- Weather cover over the electronics on a drone's hub. Two satellite receivers under it must see the sky.
- Datum: hub centre, at the height of the arm axes.
- It stands on a metal plate 28.5 mm up. M3 threads wait there at (±49, ±168) and (±143, ±55).
- It overlaps a lower shell whose rim ends 32 mm up. The rim's outside runs 0.8 mm outside the polygon (194, 32), (164, 58), (160, 131.6), (52, 194), mirrored to four quadrants.
- Six rubber seals, 55 mm across, surround the arms just outside the shell, at 0, 60 … 300 degrees. Stay off them.
- To be covered: a radio up to 55 mm high at (0, 72), a controller up to 52 mm at the centre, receivers up to 45 mm at (0, ±150).
- Sun, rain and propeller wash; removed for service.
- 500 a year.

Metal or carbon would screen the receivers, so this is a plastic moulding. ASA stands up to sun and rain without paint. The wall is 2.3 mm in the skirt and 2.5 mm on the flat of the crown, with 1.2 mm radii in the inside corners. On the crown's steep flanks, 118 to 136 mm either side of the middle, it thins to about 1.6 mm: the inside is the top lowered straight down by 2.53 mm, and the slope there reaches about 51 degrees (2.53 x cos 51° = 1.6). Before the mould is made, the crown's inside must be offset square to its top instead, by 2.3 mm all over.

The rim stops 28.5 mm up. That overlaps the shell by 3.5 mm and passes 1 mm above the seals, whose tops reach 27.5. At the front, between two arms, a lip drops to just below the arm axes; its slanted ends keep it off the seals there. The skirt clears the shell by about 0.8 mm at the shell's rim, and by about 0.7 mm at the corners near (±160, ±131.6), where the canopy's inside is rounded and the rim is sharp. It needs that much: the shell is moulded too, and a scatter of 0.1% in shrinkage moves each of the two by 0.2 mm there, which can take 0.4 mm of the gap. A skirt 0.5 mm further in would clear the rim by only about 0.3 mm and those corners by 0.13 mm, so the two could jam. About 0.3 mm is left at the corners in the worst case; shrinkage still has to be watched. The model below doesn't have the crown's change yet: its crown's inside is still the top lowered straight down.

Eight wells run down from the crown to the plate. They put the screw heads on a 2 mm floor directly over the metal, so tightening doesn't bend the skin. Their holes are 3.8 mm for M3, because a moulding this large scatters in size. The top is a sculpted crown, 98 mm high at its peak, well clear of the radio.

CAD program (build123d, mm):

```python
"""Canopy."""

import math
from functools import cache
from build123d import *

DRAFT = 1.5
INSIDE_R = 1.2
SHELL_CLEAR = 3.8  # M3 through the big mouldings, whose shrinkage scatters
HUB_QUARTER = [(194, 32), (164, 58), (160, 131.6), (52, 194)]
PLATE_T = 2.5
PLATE_Z = 26
SHELL_TOP = 32
CANOPY_WALL, SKIRT_Z, SHOULDER_Z, LIP_Z, LIP_X, CANOPY_GAP = 2.3, 28.5, 40.35, -1, (54, 75), 1.6  # the gap counts from the hub's outline; the shell's rim takes 0.84 of it
CANOPY_SCREWS = [(sx * x, sy * y) for x, y in ((49, 168), (143, 55)) for sx in (-1, 1) for sy in (-1, 1)]
CROWN_X = (0, 40, 68, 86, 102, 118, 136, 162, 210)
CROWN = {  # height of the canopy's top at each y, over CROWN_X
    -212: (45, 45, 45, 44, 44, 44, 43, 43, 43),
    -170: (62, 61, 57, 55, 54, 52, 48, 44, 43),
    -125: (78, 76, 71, 68, 68, 66, 55, 45, 43),
    -80: (90, 88, 83, 80, 81, 76, 59, 47, 44),
    -30: (97, 95, 89, 87, 89, 82, 62, 49, 44),
    25: (98, 96, 91, 89, 92, 84, 63, 50, 44),
    80: (93, 91, 86, 85, 87, 80, 61, 48, 44),
    130: (80, 79, 75, 74, 74, 69, 55, 45, 43),
    172: (63, 62, 59, 57, 56, 53, 48, 44, 43),
    212: (45, 45, 45, 44, 44, 44, 43, 43, 43),
}


def tan(angle):
    return math.tan(math.radians(angle))


UP, DOWN = (0, 0, 1), (0, 0, -1)


def hole(at, along, d, depth, **more):
    return dict(at=at, along=along, d=d, depth=depth, **more)


def rod(at, along, d, length):
    return Solid.make_cylinder(d / 2, length, Plane(at, z_dir=along))


def cone(at, along, d0, d1, length):
    return Solid.make_cone(d0 / 2, d1 / 2, length, Plane(at, z_dir=along))


def drill(holes):
    """Cuts a list of holes in the piece that is being built; threads are plain, at their major diameter."""
    for cutters in ([rod(h["at"], h["along"], h.get("ream", h["d"]), h["depth"]) for h in holes],
                    [rod(h["at"], h["along"], h["tap"], h["tap_depth"]) for h in holes if "tap" in h],
                    [cone(h["at"], h["along"], h["countersink"], 0, h["countersink"] / 2) for h in holes if "countersink" in h]):
        if cutters:
            add(cutters, mode=Mode.SUBTRACT)


def boss(x, y, z0, z1, d, draft=DRAFT):
    """A drafted round boss or core pin that is d across at its free end, z1."""
    return cone((x, y, z0), UP if z1 > z0 else DOWN, d + 2 * abs(z1 - z0) * tan(draft), d, abs(z1 - z0))


def slab(x0, x1, y0, y1, z0, z1):
    return Solid.make_box(x1 - x0, y1 - y0, z1 - z0, Plane((x0, y0, z0)))


def mirrored(half):
    """The whole of an outline that is symmetric about its y axis."""
    return half + [(-p[0], *p[1:]) for p in reversed(half) if p[0]]


def hub_plan(inset):
    right = [(x, -y) for x, y in reversed(HUB_QUARTER)] + HUB_QUARTER
    corners = [Vector(p) for p in mirrored(right)]
    plan = []
    for before, here, after in zip(corners[-1:] + corners, corners, corners[1:] + corners[:1]):
        a, b = (Vector(-e.Y, e.X).normalized() for e in (here - before, after - here))
        moved = here + (a + b) * (inset / (1 + a.dot(b)))
        plan.append((moved.X, moved.Y))
    return plan


def faceted(levels):
    """The hub's faceted body through (height, inset) levels."""
    with BuildPart() as body:
        for z, inset in levels:
            with BuildSketch(Plane.XY.offset(z)):
                Polygon(*hub_plan(inset), align=None)
        loft(ruled=True)
    return body.part


@cache
def crown(drop):
    """All that lies under the canopy's sculpted top, lowered by drop."""
    with BuildPart() as body:
        for y, heights in CROWN.items():
            top = mirrored([(x, z - drop) for x, z in zip(CROWN_X, heights)][::-1])
            with BuildSketch(Plane.XZ.offset(-y)):
                with BuildLine():
                    add(Edge.make_spline([Vector(p) for p in top], parameters=[-p[0] for p in top]))
                    Polyline(top[-1], (top[-1][0], -20), (top[0][0], -20), top[0])
                make_face()
        loft()
    return body.part


def canopy_body(inset=0, low=LIP_Z):
    out, lean = inset - CANOPY_GAP - CANOPY_WALL, tan(DRAFT)
    knee = SHOULDER_Z - inset * 0.4
    # further out, the slope's upper edge would leave too narrow a strip under the crown for the inside radii
    sides = faceted([(low, out - (SHELL_TOP - low) * lean), (knee, out + (knee - SHELL_TOP) * lean), (knee + 26.65, out + 21.5), (115, out + 23.5)])
    return sides & crown(inset * 1.1)


def under_rim(reach=260):
    """All that lies below the canopy's rim, which drops to a lip at the front."""
    with BuildPart() as room:
        add(slab(-reach, reach, -reach, reach, -60, SKIRT_Z))
        with BuildSketch(Plane.XZ.offset(150)):
            Polygon(*mirrored([(LIP_X[0], LIP_Z), (LIP_X[1], SKIRT_Z), (LIP_X[1], SKIRT_Z + 1)]), align=None)
        extrude(amount=reach, mode=Mode.SUBTRACT)
    return room.part


def canopy_wells(d=6.4, z=PLATE_Z + PLATE_T + 2):
    return [boss(x, y, 90, z, d, 0.6) for x, y in CANOPY_SCREWS]


def canopy_room():
    body = canopy_body(CANOPY_WALL, LIP_Z - 4)
    with BuildPart() as room:
        add(body)
        fillet([e for e in room.edges() if e.center().Z > LIP_Z], INSIDE_R)
        add(canopy_wells(9.4, PLATE_Z + PLATE_T), mode=Mode.SUBTRACT)
        fillet([e for e in room.edges(Select.LAST) if e.bounding_box().min.Z > SHOULDER_Z], INSIDE_R)
    return room.part


room = canopy_room()
with BuildPart() as canopy:
    add(canopy_body(0, LIP_Z - 2))
    add(room, mode=Mode.SUBTRACT)
    add(under_rim(), mode=Mode.SUBTRACT)
    add(canopy_wells(), mode=Mode.SUBTRACT)
    drill([hole((x, y, PLATE_Z), UP, SHELL_CLEAR, 8) for x, y in CANOPY_SCREWS])

result = canopy.part
```
